Five folding tools share a rivet in a channel handle. This part presses on each tang separately and stops each tool at full opening.

Datum: rivet axis; x toward the handle's end, y toward its floor, z from mid-channel.

- Floor: inner face at y 5.9, ending at x −22. Walls 13 mm apart, 0.6 mm inside corner radii.
- Fixing: a 3.5 mm rivet at x −33.5, z 0. A 1 mm keeper clamps the part as far as x −21.
- Tangs: centred at z 5.24, 2.62, −0.25, −3.12 and −5.49; 2.5, 2, 3, 2 and 2 mm thick, with 0.36 mm washers between.
- Tang rims: 6 mm radius. Open, a flat lies at y 5.5 and a shoulder near x 2. Folded, a 42° ramp passes through (2.0, 5.4).
- Force on each tang: 10 to 50 N.
- Wet pocket use; 300,000 a year.

Five springs on one root need one rivet and keep their spacing, so I make a single plate. It is 1.5 mm 420 strip, blanked, slit and bent in a progressive die, then hardened to 50 HRC.

Each leaf is 23 mm long, and the rim bends it 3.8° from free. I estimate 24 to 42 N there. On the folded ramp the narrowest leaf may fall just under 10 N, so samples must be measured.

On the rims the leaves lie at 4.4° to the root. Bent to that angle, they would not press on the tangs at all, where 10 N is needed. The finished comb's free leaves therefore stand at only 4.4 − 3.8 = 0.6°, and the program draws them so.

At their ends the leaves are 2.0 to 3.2 mm wide, each matched to its tang. The slits, drawn 0.15 mm wide, lie under the washers, so a leaf stays off its neighbour's tang.

Bending peaks at the floor's edge. The slits therefore run on to x −27, which puts their sharp ends 5 mm behind it.

The root is 11.8 mm wide, to sit between the channel's corner radii. Past the floor's edge the plate widens to 12.8 mm, and the walls guide it with 0.1 mm a side.

CAD program (CadQuery, mm):

```python
"""Comb. Five backsprings on one root. The leaves are drawn free; the tangs' rims bend them outward by 3.8 degrees."""

from math import asin, atan, copysign, cos, degrees, hypot, radians, sin, tan
import cadquery as cq

WALL, INSIDE, CORNER_R = 1.2, 13, 0.6
PIVOT = (10.1, 92)
CROWN_R, CROWN_Y, CROWN_GAP = 120, 45.5, 0.02  # the handle's floor is curved, and its crown meets that of a second handle
LEAN = 4
CROWN_X = CROWN_R + CROWN_GAP
FLOOR = CROWN_R - WALL - (CROWN_X - PIVOT[0]) * cos(radians(LEAN)) - (PIVOT[1] - CROWN_Y) * sin(radians(LEAN))
FLOOR_END = -22


def polar(start, length, angle):
    return start[0] + length * cos(radians(angle)), start[1] + length * sin(radians(angle))


def both_sides(half):
    """An outline from its half on one side of the x axis."""
    return half + [(x, -y) for x, y in half[::-1]]


TANG_R = 6
LAYERS = (2.5, 2, 3, 2, 2)
WASHER_T = 0.36
FILM = (INSIDE - sum(LAYERS) - 4 * WASHER_T) / 10
LAYER_Z = [INSIDE / 2 - FILM - sum(LAYERS[:i]) - t / 2 - i * (WASHER_T + 2 * FILM) for i, t in enumerate(LAYERS)]
WASHER_Z = [z - t / 2 - FILM - WASHER_T / 2 for z, t in zip(LAYER_Z, LAYERS[:-1])]
COMB_T, COMB_W, COMB_END, COMB_R, SLIT, SLIT_END = 1.5, 12.8, -37.5, 6, 0.15, -27  # the walls keep the comb in line, and the slits end well behind the floor's edge
LEAF_ROOT = -21
LEAF_L = 23
LEAF_Y = FLOOR - COMB_T
ON_RIM = degrees(asin(TANG_R / hypot(LEAF_ROOT, LEAF_Y)) - atan(LEAF_Y / -LEAF_ROOT))
LEAF_LOAD = 3.8  # a tang's rim bends its leaf so many degrees from free
FREE = ON_RIM - LEAF_LOAD  # the finished comb's leaves stand at this angle to the root
COMB_TAPER = 7  # the outer leaves widen gradually from the floor's edge
COMB = both_sides([(COMB_END, INSIDE / 2 - CORNER_R), (FLOOR_END + 0.2, INSIDE / 2 - CORNER_R), (LEAF_ROOT + COMB_TAPER, COMB_W / 2), (LEAF_ROOT + LEAF_L + 1, COMB_W / 2)])  # runs past the leaves' ends, which the sheet sets
SLITS_Z = [z - copysign(0.02, z) for z in WASHER_Z]  # under the washers, a little in favour of the narrow outer leaves
STUD_X = -33.5
STUD_HOLE = 3.6

y = FLOOR - COMB_T / 2
tip = polar((LEAF_ROOT, y), LEAF_L, FREE)
bend = (LEAF_ROOT - (COMB_R + COMB_T / 2) * tan(radians(FREE / 2)), FLOOR + COMB_R)  # centre of the bend

sheet = (
    cq.Workplane("XY")
    .moveTo(COMB_END, LEAF_Y)
    .lineTo(bend[0], LEAF_Y)
    .threePointArc(polar(bend, COMB_R + COMB_T, FREE / 2 - 90), polar(bend, COMB_R + COMB_T, FREE - 90))
    .lineTo(*polar(tip, COMB_T / 2, FREE - 90))
    .lineTo(*polar(tip, COMB_T / 2, FREE + 90))
    .lineTo(*polar(bend, COMB_R, FREE - 90))
    .threePointArc(polar(bend, COMB_R, FREE / 2 - 90), (bend[0], FLOOR))
    .lineTo(COMB_END, FLOOR)
    .close()
    .extrude(COMB_W / 2, both=True)
)

outline = (
    cq.Sketch()
    .polygon(COMB + COMB[:1])
    .vertices("not (<X or >X)")
    .fillet(10)
    .reset()
    .push([(STUD_X, 0)])
    .circle(STUD_HOLE / 2, mode="s")
    .reset()
)
blank = cq.Workplane("XZ").placeSketch(outline).extrude(-2 * FLOOR)

slits = (
    cq.Workplane("XZ")
    .pushPoints([(SLIT_END, z) for z in SLITS_Z])
    .rect(2 * LEAF_L, SLIT, centered=(False, True))
    .extrude(-2 * FLOOR)
)

result = sheet.intersect(blank).cut(slits)
```
